- Bracket and guard for the pilot's forward camera, under the port side of a drone's nose.
- Datum: middle of the lens; y aft, z up.
- Camera: 14 mm square and 12 mm deep, held by an M2 screw in each side at y = 7.5, z = 0. The lens ring is 17 mm across, and the lens reaches y = -6.
- Its angle is set once, when it is fitted.
- Belly skin: painted ABS, about 25 mm above the middle of the lens. It slopes up by some 34° toward the port side.
- The lead leaves at the back of the camera and goes up into the belly.
- Knocks from grass and twigs at landing; airflow of 20 m/s; -35 to +40 °C.
- 40 a year.

The bracket has to meet a sloping, curved belly, hold a camera and ring its lens. I make it in one piece of sintered PA12, which gives under a knock and needs no tool.

A neck 12 mm wide comes down from the belly. Its top is cut to the skin's own curve with 0.1 mm for glue. That curve doesn't fix its place: across the belly it is almost evenly round, with a radius of about 45 mm, so the neck seats as well a few millimetres to either side, and each millimetre rolls the picture by 1.3°. So I mark its outline on the skin, and hold the cheeks upright while the glue cures. Two cheeks 1.6 mm thick stand 14 mm apart and take the camera. The M2 screws pass through 2.3 mm holes, and the camera turns on them until they are tightened.

The guard is an oval hoop, 26 mm wide and 36 mm high outside, 6 mm deep and about 2.4 mm thick. It clears the lens ring by 2 mm at the sides and 6 mm below, so it stays out of the way when the camera is tilted. It guards the sides and the underside. The lens itself stands 1 mm ahead of it, which keeps the hoop out of the picture.

The part in CadQuery (millimetres):

```python
"""Camera hoop. Guard and bracket of the flight camera; its origin is the middle of the lens."""

import math
import cadquery as cq

BOND = 0.2  # glue line
SEAM = BOND / 2
HULL = [(4, 0, -2, -2), (16, 16, -22, 13), (43, 30, -35, 27), (93, 46, -49, 43), (161, 55, -58, 57), (240, 58, -60, 65),
        (319, 56, -55, 66), (397, 48, -45, 61), (476, 38, -33, 54), (555, 28, -22, 48), (653, 21, -12, 42),
        (751, 20, -8, 39), (840, 21, -6, 38), (894, 18, 0, 33), (923, 0, 13, 13)]
NOSE, TAIL = HULL[0][0], HULL[-1][0]
FULLNESS = 2.3  # 2 would be an ellipse
HULL_SKIN = 1.0
KEEL_GAIN = 0.13  # the sheet is drawn less at keel and spine, and stays that much thicker


def through(rows, x):
    """The row at x, on curves that pass through all the rows and never overshoot them."""
    i = min(max(sum(r[0] <= x for r in rows) - 1, 0), len(rows) - 2)
    step = rows[i + 1][0] - rows[i][0]
    t, out = (x - rows[i][0]) / step, []
    for c in range(1, len(rows[0])):
        rates = [(b[c] - a[c]) / (b[0] - a[0]) for a, b in zip(rows, rows[1:])]
        slopes = [rates[0], *(2 * p * q / (p + q) if p * q > 0 else 0 for p, q in zip(rates, rates[1:])), rates[-1]]
        out.append((1 + 2 * t) * (1 - t) ** 2 * rows[i][c] + t * t * (3 - 2 * t) * rows[i + 1][c]
                   + t * (1 - t) * step * ((1 - t) * slopes[i] - t * slopes[i + 1]))
    return out


def hull_row(y, inset=0.0):
    """Half width, middle height and half height at station y, inset below the outer skin."""
    turn = lambda at, lost: math.acos(1 - 2 * (at - NOSE - lost) / (TAIL - NOSE - 2 * lost))
    half, bottom, top = through([(turn(r[0], 0), *r[1:]) for r in HULL], turn(y, inset))
    skin, ends = min(max(inset, 0), HULL_SKIN), 0.55 * math.cos(turn(y, inset)) ** 8  # keeps the skin even round nose and tail
    flank, keel = inset - skin * ends, inset + skin * (KEEL_GAIN * (1 - ends) - ends)
    return max(half - flank, 0.6), (top + bottom) / 2, max((top - bottom) / 2 - keel, 0.6)


def hull_stations(inset=0.0):
    """Stations that crowd toward nose and tail."""
    turns = [0.03 + (math.pi - 0.06) * k / 40 for k in range(41)]
    return [NOSE + inset + (TAIL - NOSE - 2 * inset) * (1 - math.cos(t)) / 2 for t in turns]


def hull_section(y, inset=0.0):
    """The whole section at y, as one smooth ring."""
    half, mid, high = hull_row(y, inset)
    points = []
    for k in range(24):
        s, c = math.sin(math.pi * k / 12), -math.cos(math.pi * k / 12)
        r = (abs(s) ** FULLNESS + abs(c) ** FULLNESS) ** (-1 / FULLNESS)
        points.append(cq.Vector(half * r * s, y, mid + high * r * c))
    return cq.Wire.assembleEdges([cq.Edge.makeSpline(points, periodic=True, parameters=list(range(25)))])


def hull(inset=0.0):
    """The fuselage as a solid, inset below its outer skin."""
    return cq.Solid.makeLoft([hull_section(y, inset) for y in hull_stations(inset)])


FLIGHT_CAMERA = cq.Location((32, 139, -73))

# two cheeks behind the hoop
cheeks = (
    cq.Workplane("YZ")
    .polyline([(0, 13.5), (4, -3), (11, -3), (14, 17), (0, 17)]).close()
    .moveTo(7.5, 0).circle(1.15)
    .extrude(8.6, both=True)
    .cut(cq.Workplane("XY").box(14, 21, 21.5, centered=False).translate((-7, -1, -8)))
)

# the neck
neck = (
    cq.Workplane("YZ")
    .polyline([(0, 14), (0, 34), (20, 34), (14, 14)]).close()
    .extrude(6, both=True)
)

ring = (
    cq.Workplane("XZ", origin=(0, 1, 0))
    .moveTo(0, 0.5).ellipse(13, 18).extrude(6)
    .polyline([(-9, 12), (10, 12), (8, 34), (-6, 34)]).close().extrude(6)
    .moveTo(0, -1).ellipse(10.6, 14).cutBlind(6)
)

hoop = cheeks.union(neck).union(ring).cut(cq.Workplane(obj=hull(-SEAM).moved(FLIGHT_CAMERA.inverse)))

result = hoop
```
